Leads from the AGV's tail have to pass under its lift linkage without ever touching it. Design a guide for them that lies on the base plate, one on each side, 600 a year.

Lengths are from the axle, widths from the vehicle's middle. The leads come in through the frame's web 230 mm behind the axle, 85 mm above the floor, and leave some 220 mm ahead of it. The web's inner face is at 227, and moving levers reach out to 167. The base plate's top is 33 above the floor, and above the leads the linkage comes down to 115. The wheel motors, 60 wide, cross above the leads at the axle and swing down to 52.

There are up to seven leads, 3 to 7 mm thick. They are held by ties on stick-on bases 20 mm square, each tie 42 wide and 16 high. The tray must come out with the frame complete. Dry indoor air.

The free strip is 60 mm wide, so the tray is a channel 48 mm wide outside. It keeps 5 mm from the levers and 7 from the web. Inside it measures 45 mm, which takes the 42 mm ties.

Sides 16 mm high reach almost to the tops of the ties and keep a slack lead from straying sideways. The top edge is then 49 mm above the floor, far below the linkage and 3 mm below the wheel motors at their lowest. A tie reaches up to 50.5 mm, so none is set under a wheel motor.

It is 440 mm long, 220 each way from the axle. It ends 10 mm short of the point where the leads come through the web, so they can drop in there.

Three 5.5 mm holes, 180 mm apart, take M5 screws into the base plate. They lie 14 mm off the centre line, which leaves about 30 mm of flat floor beside the low heads.

The tray carries only cables, so 1.5 mm DC01 is enough. It is laser-cut, bent twice and zinc-plated.

The part in FreeCAD (millimetres):

```python
"""Cable tray. Its origin is the middle of its underside: level with the axle, 196 from the vehicle's middle and 33 above the floor. The holes lie on the side toward the vehicle's middle."""

import FreeCAD as App
import Part
from FreeCAD import Vector

TRAY_W = 48
TRAY_H = 16
TRAY_L = 440
TRAY_T = 1.5
TRAY_HOLES = [(-14, y) for y in (-180, 0, 180)]
CLEAR = {3: 3.4, 4: 4.5, 5: 5.5, 6: 6.6, 8: 9, 10: 11, 12: 13.5}


def block(x, z, r):
    """A block from -x to x and from z to the tray's top, its long bottom edges rounded with radius r."""
    b = Part.makeBox(2 * x, TRAY_L, TRAY_H - z, Vector(-x, -TRAY_L / 2, z))
    edges = [e for e in b.Edges if abs(e.Length - TRAY_L) < 1e-6 and abs(e.CenterOfMass.z - z) < 1e-6]
    return b.makeFillet(r, edges)


def holes(points, d):
    return [Part.makeCylinder(d / 2, TRAY_T + 2, Vector(x, y, -1)) for x, y in points]


x = TRAY_W / 2
p = block(x, 0, 2 * TRAY_T).cut(block(x - TRAY_T, TRAY_T, TRAY_T))
for hole in holes(TRAY_HOLES, CLEAR[5]):
    p = p.cut(hole)

result = p.removeSplitter()
Part.show(result)
```
